Wanted: the scale against which a sundial's hour plate is tilted, for latitudes 0° to 50°, readable to 5°.

Datum: centre of the base's top; x east, y north, z up. The plate is hinged on an east-west axis at y = 30, z = 5.2. Its top is 10 mm above that axis when level, which means latitude 60°; each degree of lift at the south edge takes off one. The top face is the pointer. A notch in the plate, y = -7 to 5.5 when level, passes along the scale.

The scale turns on a 1.2 mm spring pin running north and south at x = 33.4, z = 16.36, in a fork 2.65 mm wide. It stands upright in use, stopped by a face 1.14 mm west of the pin and 2.1 to 4.2 mm below it. Folded west, it lies on the plate, 1.14 mm below the pin, and stays east of x = 6, clear of a screw head on the plate.

Expect a 10 N push at the top. 1,000 a year; no press tools; non-magnetic.

The plate sweeps a circle about its hinge, so the scale is a curved band centred close to that hinge: 4 mm south of it and 2.6 mm above when raised. Its radii are 25 and 31 mm, which keeps the band inside the notch from level to 60° of tilt.

The centres differ, so marks one true degree apart about the band's centre would read wrong: 50° of latitude takes up 58° of the band. Each line's outer end is put where the plate's face really lies at that tilt, and is read there. They run every 2° from 0° to 56°, longer at the tens.

Half-hard brass sheet, laser engraved and cut, then nickel plated, needs no tool. Ordinary nickel plate is magnetic, so it must be electroless nickel with at least 11% phosphorus, not baked. Its thickness is 2.28 mm, twice the pin's height over the plate, so it folds flat.

A 2.4 mm tongue enters the fork and is cross drilled for the pin. Its tail runs 2.8 mm past the pin to meet the stop. The tongue is the weak place and has to be tested: at the 56° line, engraved 0.3 mm deep across it, the push bends it to 10 × 21.4/1.57 = 136 MPa, and twists it too. The top lies 26 mm north of the tongue, which gives 10 × 26/2.07 = 126 MPa of shear, and together √(136² + 3 × 126²) = 257 MPa. Half-hard sheet yields near 350 MPa; soft sheet would bend.

CAD program (CadQuery, mm):

```python
"""Latitude arc."""

from math import atan2, cos, degrees, radians, sin, sqrt
import cadquery as cq

LATITUDE = 60
LINE_W, LINE_DEPTH = 0.3, 0.3  # engraving
PIN_HOLE = 1.2
PLATE_T = 1.52
PLATE_Z = 13.7
PLATE_TOP = PLATE_Z + PLATE_T
HINGE_Y, HINGE_Z = 30, 5.2  # so low that the raised arc stays within the plate's notch at every tilt
ARC_T, ARC_RADII, ARC_RINGS, ARC_SPAN, ARC_CENTRE, ARC_TIP = 2.28, (25, 31), (28.6, 30.3), (176, 248), (42, 26), 2
ARC_PIN_X, ARC_PIN_Z = 33.4, PLATE_TOP + ARC_T / 2
TONGUE_W, TONGUE_ROOT, TONGUE_TAIL, TONGUE_MARKS, TONGUE_RADII = 2.4, 2.5, 2.8, (54, 56), (26, 29.5)
ARC_EYE = cq.Vector(ARC_PIN_X, 0, -ARC_T / 2) - cq.Vector(*ARC_CENTRE)


def polar(radius, angle):
    return radius * cos(radians(angle)), radius * sin(radians(angle))


def tick(origin, bearing, *radii):
    """The ends of the part of a ray, at a bearing from north, that lies between two circles about (0, 0)."""
    way = cq.Vector(*polar(1, 90 - bearing))
    along = origin.dot(way)
    return [origin + way * (sqrt(along**2 - origin.Length**2 + r**2) - along) for r in radii]


def curve(radius, start, end):
    """The groove along an arc about (0, 0), with round ends."""
    inner, outer, middle = radius - LINE_W / 2, radius + LINE_W / 2, (start + end) / 2
    return (
        cq.Workplane()
        .moveTo(*polar(outer, start))
        .threePointArc(polar(outer, middle), polar(outer, end))
        .tangentArcPoint(polar(inner, end), relative=False)
        .threePointArc(polar(inner, middle), polar(inner, start))
        .tangentArcPoint(polar(outer, start), relative=False)
        .close()
        .extrude(-LINE_DEPTH)
    )


def stroke(start, end):
    """The groove along a straight line, with round ends."""
    line = end - start
    return (
        cq.Workplane(origin=((start + end) * 0.5).toTuple())
        .slot2D(line.Length + LINE_W, LINE_W, degrees(atan2(line.y, line.x)))
        .extrude(-LINE_DEPTH)
    )


def latitude_lines():
    """Every 2 degrees from 0 to 56; the last two cross the tongue. The hour plate's face is set to a mark's outer end."""
    lines = [curve(r, *ARC_SPAN) for r in ARC_RINGS]
    hinge = cq.Vector(ARC_PIN_X + ARC_PIN_Z - HINGE_Z, HINGE_Y) - cq.Vector(*ARC_CENTRE)
    for latitude in range(0, max(TONGUE_MARKS) + 1, 2):
        tilt = LATITUDE - latitude  # true degrees about the plate's hinge
        face = hinge + cq.Vector(*polar(HINGE_Z - PLATE_TOP, -tilt))
        if latitude in TONGUE_MARKS:
            lines.append(stroke(*tick(face, 180 + tilt, *TONGUE_RADII)))
        else:
            way = tick(face, 180 + tilt, *ARC_RINGS)[1].normalized()
            lines.append(stroke(way * (ARC_RINGS[0] if latitude % 10 else ARC_RADII[0] - LINE_W), way * ARC_RINGS[1]))
    return lines


def arc_blank():
    """Folded, about the centre of its band."""
    size, root = 2 * ARC_RADII[1], ARC_EYE.x - TONGUE_ROOT
    quarter = cq.Workplane(origin=(root - size, ARC_TIP - size, -ARC_T)).box(size, size, ARC_T, centered=False)
    tongue = cq.Workplane(origin=(root, ARC_EYE.y, -ARC_T)).box(
        TONGUE_ROOT + TONGUE_TAIL, TONGUE_W, ARC_T, centered=(False, True, False)
    )
    return (
        cq.Workplane()
        .circle(ARC_RADII[1])
        .circle(ARC_RADII[0])
        .extrude(-ARC_T)
        .intersect(quarter)
        .union(tongue)
    )


pin_hole = cq.Workplane("XZ", origin=ARC_EYE.toTuple()).circle(PIN_HOLE / 2).extrude(TONGUE_W, both=True)
arc = arc_blank().cut(pin_hole)
for line in latitude_lines():
    arc = arc.cut(line)

result = arc
```
